Where the lead leaves a model car's servo, dust must stay out and a tug on the lead must not reach the solder joints. Datum: the inner face of the end wall, y 0, outwards positive; heights from the middle of the opening.

- The wall is 1.4 mm thick. Its opening is 6 mm wide and 3.2 mm high with 1 mm corners, half in the case and half in the lid, which closes last.
- Three wires, each 1.2 mm across, lie flat side by side at mid-height.
- Outside, the chassis leaves a notch 8 mm wide, up to y 4.2.
- Inside, a circuit board's underside lies 3.6 mm above mid-height.
- The wires are bent by hand when the car is built; grease may reach the part.
- Make 30,000 a year.

Because the opening splits at mid-height, the part can be laid in from below and squeezed shut by the lid. It is moulded in nitrile rubber, which stands grease, round a sliding core that leaves the passage for the wires.

In the wall the body is 0.1 mm larger than the opening on every side, so closing the lid presses it tight. Flanges 0.8 mm thick stand 0.5 mm over the edge inside and outside; they hold it when the lead is pulled either way.

The passage is a flat slot, 3.4 x 1.0 mm, for wires that measure 3.6 x 1.2 mm together. That 0.2 mm of squeeze steadies the lead, but alone it neither keeps dust out nor holds against a tug. A flat slot cannot follow round wires: four grooves, each about 0.5 mm wide and deep, stay open between them. The rubber presses on the wires with some 15 N in all, so friction holds about 8 N dry (coefficient 0.5) and under 2 N greased (0.1), while a tug by hand can reach 20 N. So the wires are bonded in with a flexible cyanoacrylate, which stands grease and sticks to nitrile rubber and to PVC. Before the lead is soldered to the board, the wires are wetted with it, the part is slid over the wet length in one stroke, and more is run into the grooves until they are full from end to end. The passage is 7.9 mm round and 4.4 mm long, 35 mm², so 20 N puts about 0.6 N/mm² on the bond, which holds 1 N/mm² or more. The lead's designer is asked for PVC insulation, since this adhesive does not stick to silicone. Before the series, bonded leads are pulled with 20 N in a closed case, which tries the flanges too. A tapered nose reaches y 3.6, inside the chassis notch, and eases the bend where the wires come out.

The part in FreeCAD (millimetres):

```python
"""Grommet. Along y from the inner face of the end wall."""

import FreeCAD as App
import Part
from FreeCAD import Vector
from math import radians, sqrt, tan

WALL = 1.4
WIRE_D = 1.2
WIRE_GRIP = 0.2  # the grommet's slot is this much smaller than the lead, to squeeze it
GROMMET_W, GROMMET_H, GROMMET_LIP, GROMMET_FLANGE_T, GROMMET_NOSE, GROMMET_SQUEEZE = 6, 3.2, 0.5, 0.8, 2.2, 0.1


def lead_notch(y, grow=0):
    """The opening for the grommet, centred on the lower seam."""
    x, z, r = GROMMET_W / 2 + grow, GROMMET_H / 2 + grow, 1 + grow
    cx, cz, m = x - r, z - r, r / sqrt(2)
    edges = [
        Part.LineSegment(Vector(-cx, y, -z), Vector(cx, y, -z)),
        Part.Arc(Vector(cx, y, -z), Vector(cx + m, y, -cz - m), Vector(x, y, -cz)),
        Part.LineSegment(Vector(x, y, -cz), Vector(x, y, cz)),
        Part.Arc(Vector(x, y, cz), Vector(cx + m, y, cz + m), Vector(cx, y, z)),
        Part.LineSegment(Vector(cx, y, z), Vector(-cx, y, z)),
        Part.Arc(Vector(-cx, y, z), Vector(-cx - m, y, cz + m), Vector(-x, y, cz)),
        Part.LineSegment(Vector(-x, y, cz), Vector(-x, y, -cz)),
        Part.Arc(Vector(-x, y, -cz), Vector(-cx - m, y, -cz - m), Vector(-cx, y, -z)),
    ]
    return Part.Wire([e.toShape() for e in edges])


def lead_slot(y):
    """The grommet's passage for the three wires, which are bonded in; the adhesive fills the grooves between them."""
    x, r = (3 * WIRE_D - WIRE_GRIP) / 2, (WIRE_D - WIRE_GRIP) / 2
    cx = x - r
    edges = [
        Part.LineSegment(Vector(-cx, y, -r), Vector(cx, y, -r)),
        Part.Arc(Vector(cx, y, -r), Vector(x, y, 0), Vector(cx, y, r)),
        Part.LineSegment(Vector(cx, y, r), Vector(-cx, y, r)),
        Part.Arc(Vector(-cx, y, r), Vector(-x, y, 0), Vector(-cx, y, -r)),
    ]
    return Part.Wire([e.toShape() for e in edges])


def extrude(wire, length):
    return Part.Face(wire).extrude(Vector(0, length, 0))


inner_flange = extrude(lead_notch(-GROMMET_FLANGE_T, GROMMET_LIP), GROMMET_FLANGE_T)
neck = extrude(lead_notch(0, GROMMET_SQUEEZE), WALL)
outer_flange = extrude(lead_notch(WALL, GROMMET_LIP), GROMMET_FLANGE_T)

# The nose tapers by 6 degrees
taper = (GROMMET_NOSE - GROMMET_FLANGE_T) * tan(radians(6))
nose = Part.makeLoft(
    [lead_notch(WALL + GROMMET_FLANGE_T), lead_notch(WALL + GROMMET_NOSE, -taper)], True, True
)

grommet = inner_flange.multiFuse([neck, outer_flange, nose])
slot = extrude(lead_slot(-WALL - GROMMET_NOSE), 2 * (WALL + GROMMET_NOSE))
grommet = grommet.cut(slot).removeSplitter()

result = grommet
Part.show(result)
```
